- Seat of a needle valve at one end, air jet of a vacuum ejector at the other. Supply up to 7 bar; at most 100 l/min of free air.
- Datum: z 0 at the throttle body's rear face, positive into it.
- Throttle body: 10.8 mm counterbore, 3.5 mm deep, then M10×1 to z 9.
- Needle, on the same axis: 4 mm shank, 90° cone, then a pin of 1.98 to 1.75 mm. Shut, the cone is 2 mm across at z 3.5 and the pin's tip is at z 1.7.
- Ejector body: mouth at z -4; bore 10 mm to z -8.2, tapering to 9 mm at z -9.1. M3 set screw at z -6.6. Suction port from z -12.5 to -17.5. Its 2.5 mm mixing bore starts at z -20.
- The ejector body must turn to any angle before locking, and seal.
- Pressure pushes the joint apart with 0.7 MPa × 92 mm² = 64 N.
- 4,000 a year.

The jet's size follows from the air allowance: 0.785 mm² × 8 bar absolute × 11.8 l/min per mm²·bar gives 74 l/min through 1 mm. It is about 6.4 mm long, with a 1.9 mm airway drilled up to it.

C360 brass hexagon bar is turned from both ends. Register, thread and seat are cut in one chucking, because the seat must meet the needle squarely. The 10.78 mm register has 0.02 mm play in the counterbore. The M10×1 thread only pulls.

The seat is a 2 mm bore with a 90° chamfer opening to 3 mm, below a 6 mm recess that lets air round the needle.

On the other side, a groove 3.15 mm wide lets the M3 screw run round until it is tightened. O-rings of 1.5 mm cord sit in 1.2 mm gaps at both joints, a 20% squeeze. The snout is 4 mm across, to leave the suction port open, and tapers to 1.8 mm at z -17, 3 mm before the mixing bore.

The model, in CadQuery:

```python
"""Venturi nozzle."""

import math

import cadquery as cq

HEX = 16
JOINT_D = 10
JOINT_L = 7.5
GLAND_D = 10.8
GLAND_L = 3.5
RELIEF_D = 8.4
REGISTER_D, RING_W = GLAND_D - 0.02, 2  # the register centres the seat on the needle's guide
SEAT_D, SEAT_L, SEAT_MOUTH, RECESS_D, RECESS_L, AIRWAY_D = 2, 4, 3, 6, 3.5, 1.9
SEAT_AT = JOINT_L - RECESS_L - (SEAT_MOUTH - SEAT_D) / 2
NOZZLE_HEX, NOZZLE_END, JET_D, JET_L, SNOUT_D, SNOUT_TIP, SNOUT_CONE = 4, -17, 1, 6.7, 4, 1.8, 3
CHAMBER_D, SWIVEL_D, SWIVEL_L, SWIVEL_PLAY = 9, 10, 8.3, 0.05
SET_AT, SET_GROOVE_D, SET_GROOVE_W, SWIVEL_RING_AT, SWIVEL_RING_D = 2.6, 7.4, 3.15, 6.3, 6.6
DRILL_POINT = 0.3  # of the diameter


def turned(*corners):
    """A half section of (diameter, z) corners, revolved about Z."""
    return (
        cq.Workplane("XZ")
        .polyline([(d / 2, z) for d, z in corners])
        .close()
        .revolve(360, (0, 0, 0), (0, 1, 0))
    )


def hexagon(flats, z0, z1):
    return cq.Workplane("XY", origin=(0, 0, z0)).polygon(6, flats / math.cos(math.pi / 6)).extrude(z1 - z0)


NOZZLE_TAIL = [(SWIVEL_D - SWIVEL_PLAY, -NOZZLE_HEX), (SWIVEL_D - SWIVEL_PLAY, -NOZZLE_HEX - SET_AT), (CHAMBER_D - SWIVEL_PLAY, -NOZZLE_HEX - SET_AT),
               (CHAMBER_D - SWIVEL_PLAY, -NOZZLE_HEX - SWIVEL_L), (SNOUT_D, -NOZZLE_HEX - SWIVEL_L), (SNOUT_D, NOZZLE_END + SNOUT_CONE), (SNOUT_TIP, NOZZLE_END)]
NOZZLE_GROOVES = [(SWIVEL_RING_D, -NOZZLE_HEX - SWIVEL_RING_AT, RING_W), (SET_GROOVE_D, -NOZZLE_HEX - SET_AT, SET_GROOVE_W)]

register, floor, bottom = GLAND_L - RING_W, JOINT_L - RECESS_L, NOZZLE_END + JET_L

nozzle = turned((0, JOINT_L), (JOINT_D - 1.4, JOINT_L), (JOINT_D, JOINT_L - 0.7), (JOINT_D, GLAND_L), (RELIEF_D, GLAND_L), (RELIEF_D, register),
                (REGISTER_D, register), (REGISTER_D, 0), *NOZZLE_TAIL, (0, NOZZLE_END))
nozzle = nozzle.union(hexagon(HEX, -NOZZLE_HEX, 0))

for d, z, width in NOZZLE_GROOVES:
    nozzle = nozzle.cut(
        cq.Workplane("XY", origin=(0, 0, z - width / 2)).circle(HEX / 2).circle(d / 2).extrude(width)
    )

nozzle = nozzle.cut(
    turned((0, JOINT_L), (RECESS_D, JOINT_L), (RECESS_D, floor), (SEAT_MOUTH, floor), (SEAT_D, SEAT_AT), (SEAT_D, floor - SEAT_L),
           (AIRWAY_D, floor - SEAT_L), (AIRWAY_D, bottom), (0, bottom - DRILL_POINT * AIRWAY_D))
)
nozzle = nozzle.cut(cq.Workplane("XY", origin=(0, 0, NOZZLE_END)).circle(JET_D / 2).extrude(JET_L))

result = nozzle
```
